A tiller's gearbox stands on the frame by one foot on each side, 600 feet a year. Each foot is welded to the gearbox's side cover and bolted down to the frame.

Measure x outward from the machine's centre plane and y forward from the lift pivot. The cover is 8 mm steel plate with its outer face at x = 139. Its lower edge runs from y = 283 to 492, level with the top of the frame's pad. The pad is 40 mm wide, centred at x = 200, with M12 threads at y = 320 and 465. The rail below it ends at x = 230.

The rotor's chain tries to tip the gearbox when a root stops it. Axle tubes share that load, but assume they don't: each foot then takes 7 kN, up or down, at the bolt line. Welding leaves the cover up to half a millimetre out of place. Oil, mud and washing are usual.

This is a short cantilever. From the cover's face to the bolts is 61 mm, so 7 kN gives 427 N m at the weld. The foot uses the full 209 mm of the cover's lower edge. At 8 mm thick that is 192 MPa, inside S235's 235 MPa; 6 mm would reach 340 MPa.

The weld has to match the full plate, and with a square edge it couldn't. The foot's underside is flush with the cover's lower edge, so a fillet would fit only on top, and with a 5 mm throat it would see 490 MPa. So the foot's edge at the cover has a 3 mm bevel at 45 degrees along both faces, and is welded from both sides right through. The 2 mm left square between the bevels stands against the cover; once the first side is welded, the root is ground back to sound metal from the second.

It is a flat plate, laser-cut from S235, which welds to the cover without trouble. The bevels are milled after cutting. With no bends, plain through holes and both faces bevelled alike, the same piece turns over to serve the other side.

The holes are 13.5 mm for M12, and their 1.5 mm of play takes up the cover's welding error. The plate ends at x = 225, which covers the pad and stays inside the rail. Its two outer corners are rounded to 12 mm.

The model, in build123d:

```python
"""Cover foot."""

from build123d import *

RAIL_X = 200
FOOT_Y = (283, 492)
FOOT_BOLTS_Y = (320, 465)
CASE_HALF = 131
COVER_THICK = 8
COVER_X = CASE_HALF + COVER_THICK


def outline(points, plane=Plane.XY):
    """A polygon; a third number rounds that corner."""
    with BuildSketch() as sketch:
        Polygon(*[p[:2] for p in points], align=None)
        for p in points:
            if len(p) > 2:
                fillet(sketch.vertices().sort_by_distance((p[0], p[1], 0))[0], p[2])
    return sketch.sketch.moved(plane.location)


def discs(diameter, centres=((0, 0),), plane=Plane.XY, bore=0):
    with BuildSketch() as sketch:
        with Locations(*centres):
            Circle(diameter / 2)
            if bore:
                Circle(bore / 2, mode=Mode.SUBTRACT)
    return sketch.sketch.moved(plane.location)


def holes(diameter, centres=((0, 0),), plane=Plane.XY, span=(-2000, 2000)):
    """Holes along the plane's normal, right through unless a span is given."""
    extrude(discs(diameter, centres, plane.offset(span[0])), span[1] - span[0], mode=Mode.SUBTRACT)


with BuildPart() as foot:
    edge = RAIL_X + 25
    extrude(outline([(COVER_X, FOOT_Y[0]), (edge, FOOT_Y[0], 12), (edge, FOOT_Y[1], 12), (COVER_X, FOOT_Y[1])]), COVER_THICK / 2, both=True)
    holes(13.5, [(RAIL_X, y) for y in FOOT_BOLTS_Y])
    chamfer(foot.edges().filter_by(Axis.Y).group_by(Axis.X)[0], 3)  # both faces, for a weld right through

result = foot.part
```
